- This piece carries a rover's wheel on its gearmotor shaft and turns it.
- Datum: the shaft's shoulder, measured outward along the axis.
- Shaft: 6 mm diameter, ending at 16.5 mm. A flat, 2.5 mm from the axis, runs from 2 mm to the end.
- Wheel: the inner face of its 2.4 mm disc stands at 29 mm. A hexagon socket, 12.2 mm across flats and 6 mm deep, opens toward the motor. An M4 × 12 screw passes through the disc's centre.
- Room: 20 mm diameter near the shoulder, between the motor's screw heads.
- Torque: 0.44 N m in normal running, 2.9 N m with the wheel jammed, both ways. The wheel carries 11 N at rest.
- The wheel comes off often, the adapter seldom.
- Need: 1,200 a year.

Shaft and wheel must share one axis, so this is a turned piece in 6061, with its bore reamed to 6 mm for 18 mm. The shaft ends 1.5 mm short of that depth, so the adapter seats on the shoulder.

An M4 set screw at 9 mm bears on the flat. Its tip reaches at most 1.55 mm from the centre line, so a jammed wheel presses on it with at least 2.9 / 0.00155 = 1,900 N. The 14.5 mm body gives that screw 4.25 mm of thread, about six turns.

The outer end is milled to a 12 mm hexagon, 6.5 mm long. That is 0.5 mm more than the socket's depth, so the wheel's disc clamps against the end face and not the body's shoulder. The hexagon's corners are bevelled to find the socket. An M4 thread in the end takes the wheel screw.

The part in CadQuery (millimetres):

```python
"""Wheel adapter."""

import math

import cadquery as cq

LEAD_IN = 0.3
HEX_AF = 12
HEX_L = 6
WHEEL_SCREW_D = 4
ADAPTER_D = 14.5
ADAPTER_L = 29
ADAPTER_BORE_L = 18
SET_SCREW_AT = 9
ADAPTER_HEX_L, ADAPTER_NOSE, REAMER_ROOM = HEX_L + 0.5, 1.25, 0.6
SHAFT_D = 6


def section(points, plane="XZ"):
    """A closed profile through (radius, height) corners, to be revolved."""
    return cq.Workplane(plane).polyline(points).close()


bore, floor = SHAFT_D / 2, ADAPTER_BORE_L + REAMER_ROOM
turned = section([
    (bore + LEAD_IN, 0), (ADAPTER_D / 2 - LEAD_IN, 0), (ADAPTER_D / 2, LEAD_IN), (ADAPTER_D / 2, ADAPTER_L - ADAPTER_NOSE), (HEX_AF / 2, ADAPTER_L),
    (WHEEL_SCREW_D / 2, ADAPTER_L), (WHEEL_SCREW_D / 2, floor), (bore - 0.1, floor), (bore - 0.1, ADAPTER_BORE_L),
    (bore, ADAPTER_BORE_L), (bore, LEAD_IN)]).revolve(360, (0, 0), (0, 1))
set_screw = cq.Workplane("YZ").center(0, SET_SCREW_AT).circle(WHEEL_SCREW_D / 2).extrude(ADAPTER_D)

adapter = (
    cq.Workplane("XY")
    .circle(ADAPTER_D / 2)
    .extrude(ADAPTER_L - ADAPTER_HEX_L)
    .union(cq.Workplane("XY").polygon(6, HEX_AF / math.cos(math.pi / 6)).extrude(ADAPTER_L))
    .intersect(turned)
    .cut(set_screw)
)

result = adapter
```
